A lever pushes a gripper's finger through this pin, which stands on the side of the finger's tail. Take the tail's outer face as the datum. The tail is 2.35 mm thick and narrow, so the smaller its hole the better; 0.4 mm behind its back another slider passes. In front, the lever's hardened fork, 2.54 mm wide, works between 0.25 and 2.25 mm, and a wear plate stands at 2.45 mm.

The fork pushes with up to 94 N one way and 81 N the other, and the pin slides about 0.2 mm in it, greased. Our fitter sets the pin with a hand press and can't measure its depth. We use 3,000 a year.

I make the pin stepped. Its head is 2.5 mm across, to run in the fork with 0.04 mm of play, and the shank is only 2.02 mm, so the tail keeps more metal round a 2 mm reamed hole. The shoulder between them lands on the tail and sets the depth in the press.

The head is 2.35 mm long: it covers the whole fork and stops 0.1 mm short of the plate. The shank, 2.45 mm, runs right through the tail and shows 0.1 mm behind, well clear of the slider. Its nose is tapered over 0.3 mm for pressing in, and the hole's mouth is countersunk to 2.2 mm, 0.1 mm deep, to clear the corner under the head. That leaves 2.05 mm of grip.

The fork's middle is 1.35 mm from where the hole grips, so the shank bends at 94 x 1.35 / 0.81 = 157 MPa. Contact in the fork decides the steel, at about 1,160 MPa: 100Cr6, turned, hardened to 60 HRC and ground on shank and head.

The model, in build123d:

```python
"""Drive pin."""

import math
from build123d import *

LEAD = 0.3  # length of the shank's tapered nose
EDGE = 0.2  # the head's edge is broken by half of this
PIN_D = 2.5  # the head, which runs in the lever's fork
DRIVE_L = 2.35
SHANK_D = 2.02
SHANK_L = 2.45
TAN30 = math.tan(math.radians(30))


def half_section(points):
    """A face in the XZ plane through (radius, z) points, to be revolved about Z."""
    with BuildSketch(Plane.XZ) as half:
        Polygon(*points, align=None)
    return half.sketch


# Its origin is the shoulder that seats on the finger's tail
shank, head = SHANK_D / 2, PIN_D / 2
with BuildPart() as pin:
    revolve(half_section([(0, -SHANK_L), (shank - LEAD * TAN30, -SHANK_L), (shank, LEAD - SHANK_L), (shank, 0), (head, 0),
                          (head, DRIVE_L - EDGE / 2), (head - EDGE / 2, DRIVE_L), (0, DRIVE_L)]), Axis.Z)

result = pin.part
```
